- Job: carries a mower's drive wheel and its gearmotor on the side wall of a sealed chassis.
- Datum: the wall's outer face, z outward along the wheel's axis.
- Wall: a round opening of 54.3 mm in a 62 mm collar, and four bosses with 3.2 mm cored holes at ±24 by ±28 mm.
- Gearmotor, from inside: 50 mm face at z 0, spigot 27.9 x 2.5 mm, four M3 threads on a 43 mm circle. Its own bush supports the 12 mm shaft from z -8 to 1.
- To be housed: a 6001 bearing (28 x 8 mm) and a 12 x 22 x 5 mm shaft seal.
- Wheel: a ring of 36 mm inside diameter turns from z 11 outward, and the wheel's hub begins at z 19.
- Loads: 200 N upward at z 33.5 in a bump; 4.5 N m of drive torque.
- Hosed down, wet grass. 100,000 a year; mouldings are not machined.

Bearing, seal and gearbox must share one axis without machining, so a single PA6-GF30 moulding holds all three, with its seats moulded to size.

The bearing sits at z 2.5 to 10.5, as near the wheel as the seal allows. In a bump, with the lever taken from the middle of the gearmotor's bush, it carries 200 × 37 / 10 = 740 N, which is 3.8 MPa on 28 x 7 mm of seat. The seat is 0.09 mm under size and straight for 7 mm. A shoulder holds the bearing outward, and the gearbox shuts it in. The gearbox's spigot enters freely, because the bearing centres the shaft.

The plate is 64 x 68 x 4 mm, with four ribs to the hub. A 54 mm ring locates it in the wall. Outside that ring, a 1.5 mm deep groove squeezes a 2 mm O-ring by a quarter. Small O-ring recesses close the four gearbox screw holes. The hub is 34.8 mm across and ends at z 17, clear of the turning wheel.

The part in FreeCAD (millimetres):

```python
"""Motor flange."""

import math
import FreeCAD as App
import Part
from FreeCAD import Vector

BIG_CLEAR = 4.4
MOUNT_HOLES = (48, 56)
COLLAR_D = 54
GEAR_PCD = 43
FLANGE_T = 4
PRESS, PRESS_LAND = 0.09, 7  # a press seat's grip, and its straight part where it carries a side load


def grid(w, l):
    return [(i * w / 2, j * l / 2) for i in (-1, 1) for j in (-1, 1)]


def circle_of(d, count, start=0):
    return [(d / 2 * math.cos(a), d / 2 * math.sin(a)) for k in range(count) for a in [math.radians(start + 360 * k / count)]]


def peg(d, z0, z1, draft=0, at=(0, 0)):
    """A round solid, d across at z0, that narrows by the draft toward z1."""
    base, axis, h = Vector(at[0], at[1], z0), Vector(0, 0, z1 - z0), abs(z1 - z0)
    if draft:
        return Part.makeCone(d / 2, d / 2 - h * math.tan(math.radians(draft)), h, base, axis)
    return Part.makeCylinder(d / 2, h, base, axis)


def seat(d, mouth, floor, land):
    """A round seat: straight for a land at its floor, with draft from there to its mouth."""
    edge = floor + math.copysign(land, mouth - floor)
    return [peg(d, floor, edge), peg(d, edge, mouth, -1.2)]


def turn(profile):
    """Revolves a profile of (radius, z) about z."""
    points = [Vector(r, 0, z) for r, z in profile]
    section = Part.Face(Part.makePolygon(points + points[:1]))
    return section.revolve(Vector(0, 0, 0), Vector(0, 0, 1), 360)


def oblong(w, l, z, r=0):
    x, y = w / 2 - r, l / 2 - r
    corners = [Vector(x, y, z), Vector(-x, y, z), Vector(-x, -y, z), Vector(x, -y, z)]
    if not r:
        return Part.makePolygon(corners + corners[:1])
    arcs = [Part.makeCircle(r, c, Vector(0, 0, 1), 90 * k, 90 * k + 90) for k, c in enumerate(corners)]
    edges = []
    for arc, following in zip(arcs, arcs[1:] + arcs[:1]):
        edges += [arc, Part.makeLine(arc.Vertexes[-1].Point, following.Vertexes[0].Point)]
    return Part.Wire(edges)


def draw(w, l, z0, z1, r=0, draft=1):
    """Raises an oblong from z0 to z1, narrowing by the draft."""
    inset = abs(z1 - z0) * math.tan(math.radians(draft))
    top = oblong(w - 2 * inset, l - 2 * inset, z1, r - inset if r else 0)
    return Part.makeLoft([oblong(w, l, z0, r), top], True, True)


WHEEL_BEARING = (28, 8)
BEARING_Z, LIP_Z, SCREW_RING = 2.5, 12, (5.6, 0.75)  # in the motor flange; the recess for a screw's O-ring

flange = draw(MOUNT_HOLES[0] + 16, MOUNT_HOLES[1] + 12, 0, FLANGE_T, 8)
collar = turn([(25.2, 0), (COLLAR_D / 2, 0), (COLLAR_D / 2, -2.4), (COLLAR_D / 2 - 0.5, -3), (25.2, -3)])
boss = turn([(0, 0), (17.4, 0), (17.2, LIP_Z + 0.5), (14.4, LIP_Z + 1.5), (14.3, LIP_Z + 5), (0, LIP_Z + 5)])
rib = draw((58 - 32) / 2, 2.4, FLANGE_T - 1, FLANGE_T + 5).translated(Vector((58 + 32) / 4, 0, 0))
ribs = [rib.rotated(Vector(0, 0, 0), Vector(0, 0, 1), angle) for angle in (45, 135, 225, 315)]
flange = flange.multiFuse([collar, boss] + ribs).removeSplitter()

# seats of the 6001 bearing and the shaft seal, and the O-ring's groove
cuts = seat(WHEEL_BEARING[0] - PRESS, 0, BEARING_Z + WHEEL_BEARING[1], PRESS_LAND)
cuts.append(peg(WHEEL_BEARING[0] + 0.25, BEARING_Z, 0, -1.2))  # the gearbox's spigot goes in freely; the bearing centres its shaft
cuts.append(turn([(0, 0), (14.6, 0), (12.5, 2.1), (12.5, BEARING_Z + 8), (9, LIP_Z - 1), (9, LIP_Z), (11, LIP_Z), (11, LIP_Z + 4.5), (11.5, LIP_Z + 5), (0, LIP_Z + 5)]))
cuts.append(turn([(27.7, 0), (30.3, 0), (30.3, 1.5), (27.7, 1.5)]))
for places, d in ((grid(*MOUNT_HOLES), BIG_CLEAR), (circle_of(GEAR_PCD, 4), 3.4)):
    cuts += [peg(d, 0, FLANGE_T, at=place) for place in places]
cuts += [peg(SCREW_RING[0], 0, SCREW_RING[1], at=place) for place in circle_of(GEAR_PCD, 4)]
for tool in cuts:
    flange = flange.cut(tool)

result = flange.removeSplitter()
Part.show(result)
```
